- The still half of a shear that cuts heat-sealing foil, 78 mm wide and 10 to 50 microns thick.
- Datum: the foil's line, at mid-width; y up. The foil comes from behind and passes forward at y = 0.
- Behind: a flat plate whose lower edge is at y = 5, with M4 threads at (±30, 19). The screws' 5 mm shoulders bear on this blade's front.
- In front: a moving blade 92 wide, held against this one by springs. It comes down 8 mm; at rest its slanted edge stands 3 to 7 mm above the foil's line.
- Below: a table that slides past, with its top at y = −6.
- Side walls at x = ±51.
- The moving blade's drive gives only about 8 N, so the edge must stay keen.
- 300 a year.

With so little push, the two edges must touch along the whole cut, which calls for a flat, hard face. I laser-cut 420 stainless from 3 mm sheet, harden it to 52 HRC, and grind both faces to 2.8 mm and then the bevel.

The foil passes through a slit 86 × 10 mm, and the slit's lower edge does the cutting. Metal above and beside the slit keeps the moving blade flat on the same face through its stroke, so it can't drop behind the edge.

The bar under the slit is 5 mm deep and clears the table by 1 mm. Its top is bevelled from behind: it rises 1.6 mm through the thickness, leads the foil up and leaves a 60° edge at the front. Small reliefs at both ends let the grinding wheel run out. Between them the edge is 80 mm long, 1 mm more than the foil on each side.

The part in OpenSCAD (millimetres):

```openscad
// Fixed blade.

$fn = 96;

TRAY_W = 96;
BLADE_T = 2.8;
BLADE_H = 40;
SLIT_W = 86;
SLIT_H = 10;
SLIT_BAR = 5;
SLIT_RELIEF = 3;
SLIT_BEVEL = 60;
BLADE_PINS = [[-30, 19], [30, 19]];
SIDES = [-1, 1];
eps = 0.01;

// A rectangle with corners of radius r, centred on at.
module rounded(w, h, r, at = [0, 0]) {
    translate(at)
        offset(r = r)
            square([w - 2 * r, h - 2 * r], center = true);
}

// Round holes of diameter d.
module holes(d, points) {
    for (p = points)
        translate(p)
            circle(d = d);
}

module bevel() {
    run = (BLADE_T + eps) / tan(SLIT_BEVEL);
    w = SLIT_W - SLIT_RELIEF;
    translate([-w / 2, 0, 0])
        rotate([90, 0, 90])
            linear_extrude(w)
                polygon([[0, BLADE_T], [-run, -eps], [1, -eps], [1, BLADE_T]]);
}

module blade() {
    difference() {
        linear_extrude(BLADE_T)
            difference() {
                rounded(TRAY_W, BLADE_H + SLIT_BAR, 2, [0, (BLADE_H - SLIT_BAR) / 2]);
                rounded(SLIT_W, SLIT_H, 1, [0, SLIT_H / 2]);
                for (s = SIDES)  // the grinding wheel runs out here
                    rounded(SLIT_RELIEF, 4, 1, [s * (SLIT_W - SLIT_RELIEF) / 2, 0]);
                holes(4.1, BLADE_PINS);
            }
        bevel();  // the slit's lower edge cuts, and its bevel leads the film up to it
    }
}

blade();
```
